- Top of a toy robot's control box, holding four AA cells and the switch. Datum: centre of its joint with the tub, z up.
- Tub: 94 × 80 mm outline, 14 mm corners; screw bosses at (±29, ±44.6) with pegs 4.8 mm across and 1 high. Four 2.9 × 13 mm tapping screws, heads 5.5 mm across, go in from above.
- The shut box hangs between two 6.35 mm rods along x, at y ±53, z 0.
- Five contacts of 0.3 mm strip drop in over the ends of the cell bay. Legs are 9 or 23.8 mm wide, each with a springy lance to lock it.
- Switch: 12.7 × 19 mm body, at x 33.5.
- Battery door: two tabs 3.6 mm wide at y −35, x −22.8 and 6.8, sliding 2 mm; an M3 insert, 4 × 4 mm, at (−8, 34.6).
- A plug below reaches up to z −9.9.
- Children change the cells, so a reversed one must do no harm.
- 20,000 a year.

Cells change from above if the bay is sunk in the lid, so that's where I put it: 59.8 mm wide, 16 mm deep, beside the switch. The lid is 17 mm high, in ABS with 1.8 mm walls.

Each contact straddles an end wall of the bay. Its leg stands between a land and two ribs, and a ledge at z 13 catches the lance, so five contacts go in with no screws or glue. At every plus end two shoulders, 4.5 mm out and about 6 mm apart, let the cell's pip through and hold a reversed cell's flat end off. Plus and minus are sunk in the floor, and low ribs part the cells.

Four ears form the upper halves of forks that open outward, so the box is pushed onto one rod and the other is snapped in behind it. Next to each ear a recess, 5 mm across and 1.2 mm deep, takes the tub's peg and lines up the halves. The door's insert sits in a block between ribs, which take the screw's pull.

The part in build123d (millimetres):

```python
"""Lid."""

import math
from build123d import *

PITCH = 37.5  # shortest distance between joints of the toy's frame, which places the rods; each next one is the diagonal of a square on the last
N17, N33, N55, N86, N130, N192 = (PITCH * math.sqrt(2) ** k for k in range(6))
ROD_D = 6.35
GAP = 0.05  # play on each side of a contact's leg
LEAST_DRAFT = 0.6
BOX_W, BOX_L, BOX_R, BOX_WALL = 94, 80, 14, 1.8
LID_H = 17
SADDLE_X, SADDLE_W, SADDLE_END, BOX_SCREW_AT, BOX_SCREW_SEAT = 32.1, 4, 4, (29, 44.6), 4
CELL_PITCH = 14.8
CELLS = 4
BAY_X, BAY_L, BAY_DEPTH, BAY_WALL = -8, 56.4, 16, 1.8
BAY_W, BAY_FLOOR = CELLS * CELL_PITCH + 0.6, LID_H - BAY_DEPTH
PIP_WAY, PIP_GUARD = 6, 4.5  # two shoulders at each plus leaf admit a cell's pip, and keep its flat end off
DOOR_SCREW = (BAY_X, 34.6)
DOOR_TAB_Y, DOOR_TAB_W, DOOR_TAB_T, DOOR_SLIDE = -35.1, 3.6, 1.5, 2
INSERT_D = 4
INSERT_L = 4
STRIP = 0.3
CONTACT_TOP = LID_H - 0.1
LEG_BACK = 2.8
LEG_W = 9
LEG_RIB_X = 3.6
LEG_SLOT, LAND_TOP, LEDGE_Z = 1.05, 11.5, 13
SWITCH_X, SWITCH_CUT = 33.5, (12.8, 19.1)
HALF = N86 / 2
X = Vector(1, 0, 0)
HIGH = (Align.CENTER, Align.CENTER, Align.MAX)


def tan(a):
    return math.tan(math.radians(a))


def rib(length, thickness, z0, z1):
    """A wall along x with draft: it has that thickness at z0 and thickens toward z1."""
    root = thickness / 2 + abs(z1 - z0) * tan(LEAST_DRAFT)
    corners = [(-thickness / 2, z0), (thickness / 2, z0), (root, z1), (-root, z1)]
    return Solid.extrude(Face(Wire.make_polygon([(-length / 2, y, z) for y, z in corners])), X * length)


def box_body(inset, height):
    """The box's outline from the joint at z = 0, up or down, with its draft."""
    with BuildPart() as part:
        with BuildSketch():
            RectangleRounded(BOX_W - 2 * inset, BOX_L - 2 * inset, BOX_R - inset)
        extrude(amount=height, taper=1.5)
    return part.part


def corners(x, y):
    return [(a * x, b * y) for a in (-1, 1) for b in (-1, 1)]


def rung_beds():
    """Four forks, open outward."""
    with BuildPart() as part:
        with BuildSketch(Plane.YZ.offset(SADDLE_X), Plane.YZ.offset(-SADDLE_X)):
            with PolarLocations(HALF + SADDLE_END / 2, 2):
                SlotCenterToCenter(SADDLE_END, ROD_D + 0.04)
        extrude(amount=(SADDLE_W + 1) / 2, both=True)
    return part.part


def web(profile, thickness, thin, thick):
    """A wall across x with that outline in y and z. It has that thickness at the height thin, and draft toward the height thick."""
    with BuildPart() as part:
        with BuildSketch(Plane.YZ):
            Polygon(*profile, align=None)
        extrude(amount=2 * thickness, both=True)
        add(rib(3 * BOX_L, thickness, thin, thick), rotation=(0, 0, 90), mode=Mode.INTERSECT)
    return part.part


def saddles(way, boss):
    """Half of the four ears by which the shut box hangs between the two rods, each beside a screw boss."""
    with BuildPart() as part:
        with BuildSketch():
            with Locations(*corners(SADDLE_X, (BOX_L / 2 - 1 + HALF + SADDLE_END) / 2)):
                Rectangle(SADDLE_W, HALF + SADDLE_END - BOX_L / 2 + 1)
        extrude(amount=way * 5.2, taper=1.5)
        with BuildSketch():
            with Locations(*corners(*BOX_SCREW_AT)):
                Circle(3.6)
            with Locations(*corners(BOX_SCREW_AT[0], BOX_L / 2 + 1)):
                Rectangle(3, 4.4)
        extrude(amount=way * boss, taper=1.5)
        add(rung_beds(), mode=Mode.SUBTRACT)
    return part.part


def bay(grow, depth):
    """The cell bay's room below the lid's top, wider by grow."""
    with BuildPart() as part:
        with BuildSketch(Plane.XY.offset(LID_H - depth)):
            with Locations((BAY_X, 0)):
                RectangleRounded(BAY_W + 2 * grow, BAY_L - 0.4 + 2 * grow, 1 + grow)
        extrude(amount=depth, taper=-0.7)
    return part.part


def cell_x(k):
    return BAY_X + (k - (CELLS - 1) / 2) * CELL_PITCH


CONTACTS = (("Cell terminal", 0, -1), ("Cell bridge", 0.5, 1), ("Cell bridge", 1.5, -1), ("Cell bridge", 2.5, 1), ("Cell terminal", 3, -1))


def contact_width(name):
    return LEG_W + CELL_PITCH * (name == "Cell bridge")


def bay_end(k, end):
    """A place on an end wall of the bay, with y out through the wall."""
    return Location((cell_x(k), end * BAY_L / 2, 0), (0, 0, 90 - 90 * end))


def contact_rooms():
    """Each contact straddles the bay's end wall: a seat on top of it and a slot behind it."""
    with BuildPart() as part:
        for name, k, end in CONTACTS:
            with Locations(bay_end(k, end)):
                with Locations((0, LEG_BACK + GAP, CONTACT_TOP - STRIP - 0.5)):
                    Box(contact_width(name) + 0.3, LEG_BACK + 1, 2, align=(Align.CENTER, Align.MAX, Align.MIN))
                with Locations((0, LEG_BACK + GAP - LEG_SLOT / 2)):
                    add(rib(contact_width(name) + 0.3, LEG_SLOT, LAND_TOP, LID_H))
    return part.part


def leg_pocket():
    """Behind each leaf the contact's leg stands between a land on the wall and two ribs, and a ledge catches its lance."""
    crest, back, wall, top, lean = LEG_BACK - STRIP - GAP, LEG_BACK + GAP, (BOX_L - BAY_L) / 2 - 1.3, LID_H - 1, tan(LEAST_DRAFT)
    with BuildPart() as part:
        add(web([(1, 0), (crest - LAND_TOP * lean, 0), (crest, LAND_TOP), (1, LAND_TOP)], 1.4, 0, LAND_TOP))
        with Locations((LEG_RIB_X, 0), (-LEG_RIB_X, 0)):
            add(web([(back + LAND_TOP * lean, 0), (back + 2, 0), (wall, 8), (wall, top), (back, top), (back, LAND_TOP)], 1.1, 0, top))
        with Locations((0, back, LEDGE_Z)):
            Box(LEG_W, 1.3, top - LEDGE_Z, align=(Align.CENTER, Align.MIN, Align.MIN))
    return part.part


def pip_guard():
    """The two shoulders at a plus leaf, with a lead-in on top."""
    low, high = BAY_FLOOR - 0.5, LID_H - 1.5
    with BuildPart() as part:
        with Locations(*[(s * (PIP_WAY + 1.5) / 2, 0) for s in (-1, 1)]):
            add(web([(0.5, low), (-PIP_GUARD, low), (0.12 - PIP_GUARD, LAND_TOP), (0.5, high)], 1.2, high, low))
    return part.part


def door_tabs():
    return [(cell_x(k), DOOR_TAB_Y) for k in (0.5, CELLS - 1.5)]


plus_ends = [bay_end(k, (-1) ** k) for k in range(CELLS)]
ends = [bay_end(k, end) for k in range(CELLS) for end in (-1, 1)]
with BuildPart() as part:
    add(box_body(0, LID_H))
    fillet(part.edges().group_by(Axis.Z)[-1], 3)
    add(box_body(BOX_WALL, LID_H - BOX_WALL), mode=Mode.SUBTRACT)
    add(bay(BAY_WALL, BAY_DEPTH + BAY_WALL))
    add(bay(0, BAY_DEPTH), mode=Mode.SUBTRACT)
    with Locations(*[(cell_x(k + 0.5), 0, BAY_FLOOR - 0.5) for k in range(CELLS - 1)]):  # ribs that part the cells
        add(rib(36, 1.6, 3, 0), rotation=(0, 0, 90))
    with Locations(*ends):
        add(leg_pocket())
    with Locations(*[bay_end(k, end) for name, k, end in CONTACTS if name == "Cell bridge"]):  # a bridge's ledge runs on between its leaves
        with Locations((0, LEG_BACK + GAP, LEDGE_Z)):
            Box(LEG_W, 1.3, LID_H - 1 - LEDGE_Z, align=(Align.CENTER, Align.MIN, Align.MIN))
    with Locations(*plus_ends):
        add(pip_guard())
    for places, size in ((ends, (5, 1.2)), (plus_ends, (1.2, 5))):  # minus and plus, sunk in the floor
        with Locations(*places), Locations((0, -11, BAY_FLOOR)):
            Box(*size, 0.6, mode=Mode.SUBTRACT)
    with Locations((*DOOR_SCREW, LID_H - 1)):  # the insert's block, between two ribs and the wall
        Box(CELL_PITCH - 2 * LEG_RIB_X, 7.1, INSERT_L + 0.5, align=HIGH)
    with Locations(DOOR_SCREW):
        Hole(INSERT_D / 2)
    add(contact_rooms(), mode=Mode.SUBTRACT)
    with Locations(*[(x, y - 0.1, LID_H) for x, y in door_tabs()]):
        Box(DOOR_TAB_W + 0.4, DOOR_TAB_T + DOOR_SLIDE + 0.2, 2 * BOX_WALL, align=(Align.CENTER, Align.MIN, Align.CENTER), mode=Mode.SUBTRACT)
    with Locations((SWITCH_X, 0, LID_H)):
        Box(*SWITCH_CUT, 6, mode=Mode.SUBTRACT)
    add(saddles(1, BOX_SCREW_SEAT + 1.2))
    with Locations(*corners(*BOX_SCREW_AT)):
        Cylinder(2.5, 2.4, mode=Mode.SUBTRACT)
        Hole(1.55)

result = part.part
```
